A welded desk frame has two side tubes, 31.75 mm square, whose inner faces are 718.25 mm apart. This member bridges them, with its top flush with theirs under a 3 mm steel desk top that is welded on. Two steel pads, 63.5 mm wide and 12.7 mm thick, are welded to one of its flanks, flush with the top and centred 150 mm to each side of its middle; a machine table or a column is bolted to them, and together the pads bring up to 660 N down, 530 N of it on one. One member in four also has two upright bars, 25.4 by 6.35 mm, welded to its underside. The desk stands in a dry workshop, and 800 members are needed a year.

The member is a beam with two loads, each 209 mm from its nearer end. The end by the heavier one carries (530 × 509 + 130 × 209) / 718 = 414 N, so the largest moment is 414 × 0.209 = 86 N·m. I use the same 31.75 mm square tube as the side members, in S235 with a 1.6 mm wall: tops and undersides then line up, and the square-sawn ends butt flat against the side tubes for welding. Its section modulus is about 1,750 mm³, which gives 49 MPa.

Stiffness matters more than strength. Taken alone on simple supports, the tube sags about 0.7 mm in the middle; the welded ends and the desk top reduce that. The piece is sawn to 718.25 mm and has no holes, because everything that meets it is welded. It can therefore go in either way round.

CAD program (CadQuery, mm):

```python
"""Cross rail, drawn standing on one end: z runs along its length from there, and its middle is at half the length."""

import cadquery as cq

TUBE, TUBE_WALL = 31.75, 1.6  # inner frame
FOOT_X = 375
CROSS_RAIL_L = 2 * FOOT_X - TUBE


def slab(w, h, r, length):
    """A rounded rectangle about the origin, extruded along z."""
    return cq.Workplane("XY").rect(w, h).extrude(length).edges("|Z").fillet(r)


length = CROSS_RAIL_L

result = slab(TUBE, TUBE, 2 * TUBE_WALL, length).cut(
    slab(TUBE - 2 * TUBE_WALL, TUBE - 2 * TUBE_WALL, TUBE_WALL, length)
)
```
